- Guides a welding torch's hose, Ø23, at the end of a stand-off on a moving robot arm.
- The hose must slide lengthwise through it without chafing, and must go in and out sideways, because its end fittings are too large to thread through.
- It is held by an M8 rod, square to the hose, whose end stops 13 mm from the hose's centre. A lock nut 13 mm across flats sits on the rod, 21 mm from that centre.
- A bought M5 thumb screw, 36 mm under its head, with a plain shank and a threaded end, shuts it by hand.
- Pull from the hose: up to 100 N in any direction.
- Spatter falls on it. 1,200 a year.

Sideways loading makes this a fork rather than an eye. It is a block of 43 × 36 × 32 mm, sawn from flat bar and milled, which suits 1,200 a year without a casting mould. Aluminium keeps it light at the end of its rod.

The slot and its round bottom are 24 mm wide, so the hose has 1 mm of play and slides. Both mouths are flared by 2 mm, because the hose bends there and a sharp edge would cut it. The prongs are 6 mm thick. With 100 N sideways on one, 15 mm up, the stress is 1,500 / 192 = 8 MPa.

The thumb screw crosses the slot 15 mm from the hose's centre, so its shank passes 1 mm behind the hose and doesn't pinch it. One prong has a clearance hole, and the other the thread. The foot is flat for the lock nut and leaves 9 mm of M8 thread, of which the rod uses 8. This thread opens into the slot's round bottom, where a sharp edge would chafe the sliding hose. So the hole is countersunk at 90° from the slot, to 9 mm along the hose. Across the hose the bottom curves up and the countersink comes out 12.5 mm wide, so its tool must be wider than that. It takes 0.5 mm of the thread and leaves the rod its 8.

CAD program (CadQuery, mm):

```python
"""Hose ring. A fork that takes the hose from the side."""

import cadquery as cq

CLEAR = {2: 2.4, 3: 3.4, 4: 4.5, 5: 5.5, 6: 6.6, 8: 9}  # clearance holes
ROD_D = 8
ROD_SINK, SINK_RISE = 9, 3  # countersink of the rod's hole at the slot's bottom, and how far its cone goes on up into the slot
EYE_W, EYE_L, EYE_FLAT, EYE_TOP, EYE_BORE, EYE_FLARE = 36, 32, 21, 22, 24, 2
KNOB_X = 15

eye = (
    cq.Workplane("XY", origin=(-EYE_FLAT, 0, 0))
    .box(EYE_FLAT + EYE_TOP, EYE_W, EYE_L, centered=(False, True, True))
    .faces(">Z").workplane(origin=(0, 0, 0))
    .cskHole(EYE_BORE, EYE_BORE + 2 * EYE_FLARE, 90)
    .faces("<Z").workplane(origin=(0, 0, 0))
    .cskHole(EYE_BORE, EYE_BORE + 2 * EYE_FLARE, 90)
)
eye = eye.cut(cq.Workplane("XY").box(EYE_TOP, EYE_BORE, EYE_L, centered=(False, True, True)))

sink_x = SINK_RISE - EYE_BORE / 2
rod_hole = (  # 90 degrees, so that the thread's edge doesn't chafe the hose
    cq.Workplane("XY")
    .polyline([
        (-EYE_FLAT, 0),
        (-EYE_FLAT, ROD_D / 2),
        (sink_x - SINK_RISE - (ROD_SINK - ROD_D) / 2, ROD_D / 2),
        (sink_x, ROD_SINK / 2 + SINK_RISE),
        (sink_x, 0),
    ])
    .close()
    .revolve(360, (0, 0, 0), (1, 0, 0))
)
eye = eye.cut(rod_hole)

knob = cq.Workplane("XZ", origin=(KNOB_X, -EYE_W / 2, 0))
eye = eye.cut(knob.circle(CLEAR[5] / 2).extrude(-EYE_W / 2))
eye = eye.cut(knob.circle(2.5).extrude(-EYE_W))

result = eye
```
